The rear of an exhibition robot's torso needs a cover that fitters can take off for service. Dimensions are from the middle of its lower edge, seen from behind.

- The opening's outer edges form a rectangle 290.4 mm wide and 402 mm high, all in one plane.
- Frame plates 6 mm thick end in that plane, with M3 threads in their edges at x = -140 and +141, heights 47, 197 and 357 mm.
- Motors and electronics inside give off heat, with no fan.
- A speaker, 50 mm square with a 44 mm cone and M3 threads 42 mm apart, is carried in the top 120 mm and must be heard behind the robot.
- Children can reach it: no sharp edges and no finger-sized openings.
- One per robot, 20 robots a year.

Everything it meets lies in one plane, so a flat sheet is enough: DC01 steel, 1.2 mm, laser-cut and painted. It matches the opening's outline, with 2 mm corners. Its edges are broken on both faces, since hands meet it when it is on and when it is off.

Six 3.4 mm holes take the screws. Their two rows are not symmetrical, because the frame's threads are not.

Warm air needs a way in and a way out. Six slots lie low, centred 87 mm up, and six lie high, at 337 mm. Each is 90 mm long but only 4 mm wide, which keeps fingers out.

The upper slots are moved 50 mm to the left to make room for the speaker, 60 mm right of the middle. It sounds through 19 holes of 4 mm in two rings round a centre hole. These stay within a 36 mm circle, inside the 44 mm cone.

The model, in build123d:

```python
"""Torso back, seen from behind. Heights (y) are from the floor that the robot stands on: the cover's lower edge is at y = 903."""

import math
from build123d import *

UNDER = (Align.CENTER, Align.CENTER, Align.MAX)
CLEAR = {3: 3.4, 4: 4.5, 5: 5.5, 6: 6.6, 8: 9}


def polar(r, angle):
    return (r * math.cos(math.radians(angle)), r * math.sin(math.radians(angle)))


def ring_of(r, count, start=0):
    return [polar(r, start + 360 * k / count) for k in range(count)]


def corners(dx, dy, x=0, y=0):
    return [(x + i * dx, y + j * dy) for i in (-1, 1) for j in (-1, 1)]


PED_TOP = 870
VENT_PITCH = 8
RISER_H = 15
RISER_TOP = PED_TOP + RISER_H
TURNTABLE_H = 16
TURNTABLE_Z = RISER_TOP + 2
SKIN, TORSO_HALF, TORSO_Z, TORSO_TOP = 1.2, 144, TURNTABLE_Z + TURNTABLE_H, 1305
SIDE_T = 6
SHELL_PLAY = 1  # between frame and shell, across and under the roof
SIDE_IN = TORSO_HALF - SIDE_T
FAR_IN = SIDE_IN - SHELL_PLAY
BACK_SCREW_Z = (950, 1100, 1260)
SPEAKER_AT, SPEAKER_HOLES, BACK_VENTS = (60, 1240), corners(21, 21), [(0, 990), (-50, 1240)]
GRILLE, GRILLE_D = [(0, 0), *ring_of(8, 6), *ring_of(16, 12)], 4  # the speaker's holes


def level(z):
    return Plane.XY.offset(z)


def drill(face, points, d, depth=400):
    """Holes from face into the piece."""
    with Locations(face), Locations(*points):
        Cylinder(d / 2, depth, align=UNDER, mode=Mode.SUBTRACT)


def moved(points, by):
    return [(x + by[0], y + by[1]) for x, y in points]


BACK_SCREWS = [(x, z) for x in (-FAR_IN - SIDE_T / 2, SIDE_IN + SIDE_T / 2) for z in BACK_SCREW_Z]

with BuildPart() as back:
    with BuildSketch():
        with Locations((0, (TORSO_Z + TORSO_TOP) / 2)):
            RectangleRounded(2 * (TORSO_HALF + SKIN), TORSO_TOP - TORSO_Z, 2)
        with Locations(*BACK_VENTS), GridLocations(1, VENT_PITCH, 1, 6):
            SlotOverall(90, 4, mode=Mode.SUBTRACT)
    extrude(amount=SKIN)
    drill(level(SKIN), BACK_SCREWS + moved(SPEAKER_HOLES, SPEAKER_AT), CLEAR[3])
    drill(level(SKIN), moved(GRILLE, SPEAKER_AT), GRILLE_D)

result = back.part
```
